- An AC magnet lets go of its armature a little at each current zero, 100 times a second at 50 Hz. This part delays the flux in half of one outer pole, so that some pull always remains.
- Pole: 22 × 10 mm at its face. A slot crosses the 22 mm width, between 3 and 5 mm from the pole's inner edge. It is 2 mm deep, 2 mm wide at the mouth and 2.5 mm at the floor.
- The part encloses the 22 × 5 mm of pole outside that slot.
- The armature lands on the pole face up to 30 times an hour. Nothing may stand above that face, and the part must not work loose.
- The core may reach 130 °C, an estimate still to be tested.
- 40,000 a year.

What delays the flux is a current induced in a closed turn, so resistance has to be low. I pierce and blank the ring whole from 1.5 mm ETP copper. A bent wire would need a joint in the current's path.

The webs are 1.8 mm wide, which gives 2.7 mm² over a mean length of about 62 mm: 0.0000172 × 62 / 2.7 = 0.4 milliohm when cold. The opening is 22.2 × 5.2 mm, so the ring drops over the pole's outer part with 0.1 mm to spare at each side.

The inner web enters the 2 mm mouth of the slot and is then staked down from 1.5 to 1.15 mm. The copper spreads to the 2.5 mm floor and locks under the narrower mouth, without screw or glue. The staked web ends 0.85 mm below the pole face and the rest of the ring 0.5 mm below it, so the armature never strikes copper.

CAD program (FreeCAD, mm):

```python
"""Shading ring. Its inner web is staked flat, so that it fills the pole's dovetail."""

import FreeCAD as App
import Part
from FreeCAD import Vector

STACK = 22
RING = (25.8, 8.8)
RING_T = 1.5
RING_WEB = 1.8
RING_SLOT, DOVETAIL, STAKED_T = 2, 0.25, 1.15
MIDDLE = (0, 0)


def slab(size, z0, z1, at=MIDDLE, r=0):
    """A block of size (width, height) from z0 to z1, centred on at. r rounds its corners."""
    corner = Vector(at[0] - size[0] / 2, at[1] - size[1] / 2, z0)
    solid = Part.makeBox(size[0], size[1], z1 - z0, corner)
    if r:
        upright = [e for e in solid.Edges if e.BoundBox.ZLength > (z1 - z0) / 2]
        solid = solid.makeFillet(r, upright)
    return solid


def grown(size, by):
    return (size[0] + 2 * by, size[1] + 2 * by)


def dovetail(at, height):
    """The slot of a shading ring, from its floor at (y, z) up to height."""
    y, z = at
    floor = RING_SLOT / 2 + DOVETAIL
    top = floor - DOVETAIL * height / RING_SLOT
    points = [(-floor, 0), (floor, 0), (top, height), (-top, height), (-floor, 0)]
    section = Part.makePolygon([Vector(-STACK / 2, y + dy, z + dz) for dy, dz in points])
    return Part.Face(section).extrude(Vector(STACK, 0, 0))


staked = True

web = (0, (RING_WEB - RING[1]) / 2)
ring = slab(RING, 0, RING_T, r=1)
ring = ring.cut(slab(grown(RING, -RING_WEB), 0, RING_T, r=0.3))
if staked:
    ring = ring.cut(slab((STACK, RING_SLOT + 1), STAKED_T, RING_T, web))
    ring = ring.fuse(dovetail((web[1], 0), STAKED_T)).removeSplitter()

result = ring
Part.show(result)
```
